This is the turning shoulder of a robot arm. It joins a vertical axis 1 (origin, z up from the floor) to a horizontal axis 2 at x 150, z 486.5, and houses both gear trains in oil.

- Axis 1, open below at z 187: bearing 150 × 25 with its top at z 293, shaft bearing 47 × 14 at (−135.4, 54.7) with its top at 278, motor face z 303 at (−170.1, −25.1).
- Axis 2, open to the right at y −100: the same bearings, ending at y −2 and −17, the smaller at x 190.2, z 346.2. Motor face y 8 at x 227, z 267.3.
- Gears: 268 mm on each axis, 164 mm on each shaft bearing's centre.
- Motors: 79.7 mm spigot, to slide 0.3 mm in an 80 mm bore when the gears are set in mesh, M8 on a 92 mm square.
- An 18 mm cable trunk comes up axis 1 and leaves along axis 2, there 14.5 mm thick.
- Beyond each axis bearing sits a 130 × 12 mm shaft seal, and beyond each shaft bearing a 14 × 5 mm thrust bearing.
- Each motor's two leads enter from the right at y −104, through a 60 mm gland plate held by M5 screws, and plug into the trunk inside.

Each axis peaks at 1,367 N m. The whole arm, up to 320 kg, is lifted by this part. We build 1,500 a year.

Both gear trains depend on bearing seats that stay true to each other, so I make the shoulder one casting and mill the seats in it. Two bolted gear cases would add a joint in the path of 1,367 N m.

Ductile iron is sand-cast on its side, with cores for two oil rooms and a separate cable chamber, which keeps oil off the trunk. The chamber opens to the left at y 90, where the plugs can be reached. Milling is from four sides.

The rims are about 21 mm wide below and 23 mm on the right, so they take M8 and M10 threads all round and a sealed joint. The motor bores are 80 mm, with a recessed mouth for an O-ring. Cored slots link the air spaces of axis 1 to one filler on top. The filler needs its boss only from y 46 on, but the mould parts at y −39, and a boss that starts at y 46 and stands 10 mm above the step in front of it would lock in the sand. So I run the boss on to the parting, which saves a core, and mill it down to z 303 beside motor 1, 4 mm clear of the motor's 112 mm flange. The lifting eye has a 44 mm hole with 16 mm of iron round it.

CAD program (CadQuery, mm):

```python
"""Frame."""

import math
import cadquery as cq


class Holes:
    def __init__(self, name, places, steps, fits=(), clear=0, blind=False):
        self.name, self.places, self.steps = name, places, steps
        self.fits, self.clear, self.blind = fits, clear, blind


class Gear:
    def __init__(self, module, teeth):
        self.module, self.teeth = module, teeth


FLIP = cq.Location((0, 0, 0), (1, 0, 0), 180)
PITCH = {3: 0.5, 4: 0.7, 5: 0.8, 6: 1, 8: 1.25, 10: 1.5, 12: 1.5, 16: 1.5}  # M12 and M16 are fine: glands and oil plugs


def level(z):
    return cq.Plane.named("XY", (0, 0, z))


def side(y):
    """Seen from the robot's right: u is x, v is z, and the normal is -y."""
    return cq.Plane.named("XZ", (0, y, 0))


def spots(plane, points=((0, 0),), flip=False):
    places = [cq.Location(plane) * cq.Location(cq.Vector(u, v, 0)) for u, v in points]
    return [place * FLIP for place in places] if flip else places


def polar(radius, angle, centre=(0, 0)):
    return centre[0] + radius * math.cos(math.radians(angle)), centre[1] + radius * math.sin(math.radians(angle))


def ring_of(diameter, count, first=0, centre=(0, 0)):
    return [polar(diameter / 2, first + 360 * k / count, centre) for k in range(count)]


def corners(du, dv, centre=(0, 0)):
    return [(centre[0] + i * du / 2, centre[1] + j * dv / 2) for i, j in ((1, -1), (1, 1), (-1, 1), (-1, -1))]


def oblong(u0, u1, v0, v1, r):
    return [(u1 - r, v0 + r, r), (u1 - r, v1 - r, r), (u0 + r, v1 - r, r), (u0 + r, v0 + r, r)]


def panel(size, radius):
    return oblong(-size[0] / 2, size[0] / 2, -size[1] / 2, size[1] / 2, radius)


def shifted(points, by):
    return [(u + by[0], v + by[1], *rest) for u, v, *rest in points]


def tapped(name, places, size, depth, through=False):
    """A blind thread is drilled three pitches deeper."""
    steps = [(size, depth)] if through else [(size, depth), (size - PITCH[size], depth + 3 * PITCH[size])]
    return Holes(name, places, steps, blind=not through)


def dowelled(places, size, depth):
    return Holes("dowel holes", places, [(size, depth), (size - 0.2, depth + 1)], fits=(size,), blind=True)


def centres(a, b):
    return a.module * (a.teeth + b.teeth) / 2


SHOULDER = (150, 486.5)
DRAFT = math.tan(math.radians(1.5))
N7 = 0.01
LEAD_IN, LEAD_ANGLE = 0.6, 30  # on the radius of a bore's mouth
MAIN_PINION, MAIN_WHEEL, MAIN_SHAFT, MAIN_OUTPUT = Gear(1, 12), Gear(1, 162), Gear(2, 13), Gear(2, 133)
IDLER_1 = polar(centres(MAIN_SHAFT, MAIN_OUTPUT), 158)
MOTOR_1 = polar(centres(MAIN_PINION, MAIN_WHEEL), -113.5, IDLER_1)
IDLER_2 = polar(centres(MAIN_SHAFT, MAIN_OUTPUT), -74, SHOULDER)
MOTOR_2 = polar(centres(MAIN_PINION, MAIN_WHEEL), -65, IDLER_2)
STACK_2 = 295
FRAME_FOOT, FRAME_DECK, FRAME_RIGHT, FRAME_LEFT, FRAME_PARTING, CHAMBER_FLOOR = 187, 303, -100, 90, -39, 310
TURNTABLE = [(0, 0, 160), (93, FRAME_PARTING, 68), (0, 0, 160), (*IDLER_1, 108), (-176, 66, 70), (-150, FRAME_PARTING, 100), (-178, -56, 70)]
GEAR_CASE = [(*SHOULDER, 163), (*IDLER_2, 121)]
MOTOR_STEP = oblong(-245, 140, 240, 300, 10)
CHAMBER = [(*SHOULDER, 91), (-62, 379, 33), (-80, 315, 15), (140, 315, 15), (185, 352, -30)]
CHAMBER_REAR = [(52, 485, 24), (-62, 379, 32), (-80, 270, 14), (62, 270, 14)]
LIFTING_EYE, EYE_AT = [(0, 596, 38), (30, 500, 30), (90, 612, 30)], (0, 596)
COVER_1_SCREWS = [*[polar(149, a) for a in (-105, -75, -45, -15, 15, 45, 75)], (-55, 150), (-135, 152), (-208, 117), (-236, 50), (-238, -20), (-222, -95), (-135, -125)]
COVER_1_DOWELS = [polar(149, 60), (-90, -134)]
COVER_2_SCREWS = [*[polar(150, a, SHOULDER) for a in (0, 38, 73, 107, 141, 211)], (77, 326), *[polar(106, a, IDLER_2) for a in (237, 279, 335)], (298, 394)]
COVER_2_DOWELS = [polar(150, 25, SHOULDER), polar(106, 212, IDLER_2)]
FILLER_1, FILLER_1_FACE = polar(132, 151), 306
VENT_1 = [(*polar(75, 151), 7), (*FILLER_1, 7)]
AIR_ROOM_1 = [oblong(-112, -86, -70, 28, 8), oblong(-145, -100, -50, 0, 8), [(-99, 18, 9), (-88, 46, 9)]]
OIL_PLUG_1 = (-5, 222)
CABLE_COVER_SCREWS = [*[polar(78, a, SHOULDER) for a in (-45, 45, 131)], (25, 481), (-50, 415), (-78, 316), (58, 313), (142, 366)]
GLAND_PLATES = [(-32, 386), (5, 331)]
GLAND_TURN = 34
GLAND_FACE = -104
GLAND_SCREWS = corners(46, 46)
GLAND_PLACES = [p * cq.Location((0, 0, 0), (0, 0, 1), GLAND_TURN) for p in spots(side(GLAND_FACE), GLAND_PLATES)]
CLAMP_PLATE_SEAT = 28
CLAMP_PLATE_SCREWS = [(85, 345), (115, 375)]
FRAME_HOLES = [
    Holes("axle 1 seat", spots(level(264), flip=True), [(150, 29), (140, 31), (130, 43), (109, 46)], fits=(150, 130)),
    Holes("idler 1 seat", spots(level(264), [IDLER_1], True), [(47 - N7, 14), (34, 18), (14 - N7, 21.5)], fits=(47 - N7, 14 - N7)),
    tapped("cover 1 screws", spots(level(FRAME_FOOT), COVER_1_SCREWS, True), 8, 19),
    Holes("dowel and knock-out holes", spots(level(FRAME_FOOT), COVER_1_DOWELS, True), [(8, 10), (7.8, 80)], fits=(8,)),
    Holes("axle 2 seat", spots(side(264 - STACK_2), [SHOULDER]), [(150, 29), (130, 43), (109, 46)], fits=(150, 130)),
    Holes("idler 2 seat", spots(side(264 - STACK_2), [IDLER_2]), [(47 - N7, 14), (34, 18), (14 - N7, 21.5)], fits=(47 - N7, 14 - N7)),
    tapped("cover 2 screws", spots(side(FRAME_RIGHT), COVER_2_SCREWS), 10, 23),
    dowelled(spots(side(FRAME_RIGHT), COVER_2_DOWELS), 8, 10),
    Holes("cable windows", GLAND_PLACES, [(42, 23)]),
    tapped("gland plate screws", [p * cq.Location(cq.Vector(u, v, 0)) for p in GLAND_PLACES for u, v in GLAND_SCREWS], 5, 9),
    Holes("motor 1 pilot", spots(level(FRAME_DECK), [MOTOR_1]), [(88, 2.4), (80, 20)], fits=(80,)),
    tapped("motor 1 screws", spots(level(FRAME_DECK), corners(92, 92, MOTOR_1)), 8, 15),
    Holes("motor 2 pilot", spots(side(FRAME_DECK - STACK_2), [MOTOR_2], True), [(88, 2.4), (80, 24)], fits=(80,)),
    tapped("motor 2 screws", spots(side(FRAME_DECK - STACK_2), corners(92, 92, MOTOR_2), True), 8, 15),
    tapped("cable cover screws", spots(side(FRAME_LEFT), CABLE_COVER_SCREWS, True), 6, 14),
    tapped("clamp plate screws", spots(side(CLAMP_PLATE_SEAT), CLAMP_PLATE_SCREWS, True), 6, 12),
    tapped("oil plug", spots(side(170), [OIL_PLUG_1], True), 16, 33, True),
    Holes("filler face", spots(level(FILLER_1_FACE), [FILLER_1]), [(22, 0)], clear=3),
    tapped("filler", spots(level(FILLER_1_FACE), [FILLER_1]), 12, 11, True),
    Holes("lifting eye", spots(side(-20), [EYE_AT], True), [(44, 24)])]


def rim(plane, circles, grow=0):
    """The wire round an outline, grown outward."""
    circles = [(u, v, r + grow) for u, v, r in circles]
    if len(circles) == 1:
        u, v, r = circles[0]
        return cq.Wire.makeCircle(r, cq.Vector(u, v, 0), cq.Vector(0, 0, 1)).moved(cq.Location(plane))
    pairs = list(zip(circles, circles[1:] + circles[:1]))
    normals = [math.degrees(math.atan2(b[1] - a[1], b[0] - a[0]) - math.acos((a[2] - b[2]) / math.dist(a[:2], b[:2]))) for a, b in pairs]
    edges = []
    for (a, b), before, after in zip(pairs, normals[-1:] + normals, normals):
        sweep = (after - before) % 360 if a[2] > 0 else -((before - after) % 360)
        edges.append(cq.Edge.makeThreePointArc(*(cq.Vector(*polar(a[2], before + sweep * t, a)) for t in (0, 0.5, 1))))
        edges.append(cq.Edge.makeLine(cq.Vector(*polar(a[2], after, a)), cq.Vector(*polar(b[2], after, b))))
    return cq.Wire.assembleEdges(edges).moved(cq.Location(plane))


def mound(plane, outline, *levels):
    """A cast body through levels (height, growth, edge radius); the last may be left off."""
    wires = [rim(plane(height), outline, grow) for height, grow, *_ in levels]
    body = cq.Workplane(obj=cq.Solid.makeLoft(wires, True)).clean()
    for height, _, radius in (row for row in levels if len(row) > 2 and row[2]):
        at = plane(height)
        body = body.edges().filter(lambda e: all(abs(at.toLocalCoords(e.positionAt(t)).z) < 1e-4 for t in (0, 0.5))).fillet(radius)
    return body


def drafted(plane, outline, foot, top, radius=0, grow=0):
    return mound(plane, outline, (foot, grow), (top, grow - abs(top - foot) * DRAFT, radius))


def parted(outline, right, parting, left, radii=(0, 0)):
    """A body along y with draft both ways from the parting."""
    return mound(side, outline, (right, -(parting - right) * DRAFT, radii[0]), (parting, 0), (left, -(left - parting) * DRAFT, radii[1]))


def prism(plane, outline, foot, top, grow=0):
    face = cq.Face.makeFromWires(rim(plane(foot), outline, grow))
    return cq.Workplane(obj=cq.Solid.extrudeLinear(face, plane(top).origin - plane(foot).origin))


def spun(points):
    """A section (radius, height) revolved about z."""
    points = [p for p, q in zip(points, points[1:] + points[:1]) if math.dist(p, q) > 1e-6]
    return cq.Workplane("XZ").polyline(points).close().revolve(360, (0, 0, 0), (0, 1, 0))


def lead_ins(holes):
    """The width of the chamfer at the mouth of each step; a dowel has its own."""
    sizes = [math.inf, *(diameter for diameter, _ in holes.steps)]
    return [min(LEAD_IN, (above - size) / 2) if size in holes.fits and size > 8 else 0 for above, size in zip(sizes, sizes[1:])]


def hole_shape(holes):
    points, top = [(0, holes.clear)], holes.clear
    for (diameter, depth), lead in zip(holes.steps, lead_ins(holes)):
        points += [(diameter / 2 + lead, top), (diameter / 2, top - lead / math.tan(math.radians(LEAD_ANGLE))), (diameter / 2, -depth)]
        top = -depth
    return spun(points + [(0, top - holes.blind * diameter / 2 * math.tan(math.radians(20)))]).val()


def frame_body():
    mid = FRAME_PARTING
    motor_1_pad = parted(oblong(MOTOR_1[0] - 59, MOTOR_1[0] + 59, 280, 320, 5), MOTOR_1[1] - 58, mid, MOTOR_1[1] + 58)
    above_deck = cq.Workplane(level(FRAME_DECK)).center(*MOTOR_1).box(200, 200, 50, centered=(True, True, False))
    filler = drafted(side, oblong(FILLER_1[0] - 14, FILLER_1[0] + 28, 290, FILLER_1_FACE + 2, 3), mid, 80, grow=(46 - mid) * DRAFT)  # from the parting, or it locks in the sand
    body = (
        mound(level, TURNTABLE, (FRAME_FOOT, 0), (252, -2, 10), (268, -22), (277, -58))
        .cut(mound(side, GEAR_CASE, (-97, 2), (-160, 4)))  # room for the gear cover
        .union(parted(MOTOR_STEP, -97, mid, 86, (6, 6)))
        .union(motor_1_pad.cut(above_deck))
        .union(mound(side, GEAR_CASE, (FRAME_RIGHT, -1), (mid, 1), (-32, 0.7, 8), (-10, -74)))
        .union(drafted(side, CHAMBER, mid, FRAME_LEFT))
        .union(drafted(side, oblong(-94, 140, 280, 312, 6), mid, 85))
        .union(drafted(side, CHAMBER_REAR, mid, FRAME_RIGHT + 2, 6))
        .union(mound(side, [(*SHOULDER, 89)], (-22, 16), (-4, 4), (16, -1)))  # blend round the drum
        .union(parted([(*MOTOR_2, 78)], -74, mid, 2, (20, 8)))
        .union(drafted(side, shifted(panel((116, 116), 12), MOTOR_2), mid, FRAME_DECK - STACK_2))
        .union(drafted(side, [(*IDLER_2, 34)], mid, -2, 4))
        .cut(mound(side, [(*IDLER_2, 24)], (-3.5, -1), (3, 0)))
        .union(filler.cut(prism(level, shifted(panel((120, 120), 10), MOTOR_1), FRAME_DECK, 320)))  # milled clear of motor 1's flange
        .union(parted(LIFTING_EYE, -44, mid, -20, (3, 3)))
    )
    for at in GLAND_PLATES:
        body = body.union(drafted(side, [(*p, 8) for p in ring_of(69, 4, 45 + GLAND_TURN, at)], -60, GLAND_FACE))
    return body.union(drafted(side, [(*OIL_PLUG_1, 17)], 140, 170))


def frame_rooms():
    """The two oil rooms and the cable chamber"""
    seat = 264 - STACK_2
    first = (
        mound(level, TURNTABLE[2:], (FRAME_FOOT - 1, -21), (246, -22), (264, -62))
        .union(prism(level, [(*IDLER_1, 84.5)], 240, 262))
        .union(prism(level, VENT_1, 250, 295))
    )
    for slot in AIR_ROOM_1:
        first = first.union(prism(level, slot, 250, 290))
    first = first.union(prism(level, [(*MOTOR_1, 43)], 240, 283))

    second = (
        mound(side, GEAR_CASE, (FRAME_RIGHT - 1, -24), (-42, -25), (seat, -38))
        .union(prism(side, [(*MOTOR_2, 43)], -58, -16))
    )

    chamber = (
        prism(side, CHAMBER, -86, FRAME_LEFT + 1, -12)
        .cut(prism(side, GEAR_CASE, -90, -14, -6))
        .cut(prism(side, [(*SHOULDER, 86)], -20, CHAMBER_FLOOR - STACK_2))
        .union(prism(level, [(0, 0, 60)], CHAMBER_FLOOR, 330))
        .union(prism(side, oblong(80, 127, 275, 330, 12), -8, 74))
    )
    for at in CABLE_COVER_SCREWS:
        chamber = chamber.cut(prism(side, [(*at, 9)], 62, FRAME_LEFT + 2))
    for at in CLAMP_PLATE_SCREWS:
        chamber = chamber.cut(prism(side, [(*at, 9)], -20, CLAMP_PLATE_SEAT))
    for at in COVER_2_SCREWS[5:7]:
        chamber = chamber.cut(prism(side, [(*at, 11)], -90, -66))
    return first, second, chamber


piece = frame_body()
for room in frame_rooms():
    piece = piece.cut(room)

drills = [shape.moved(place) for holes in FRAME_HOLES for shape in [hole_shape(holes)] for place in holes.places]

result = cq.Workplane(obj=piece.val().cut(*drills)).clean()
```
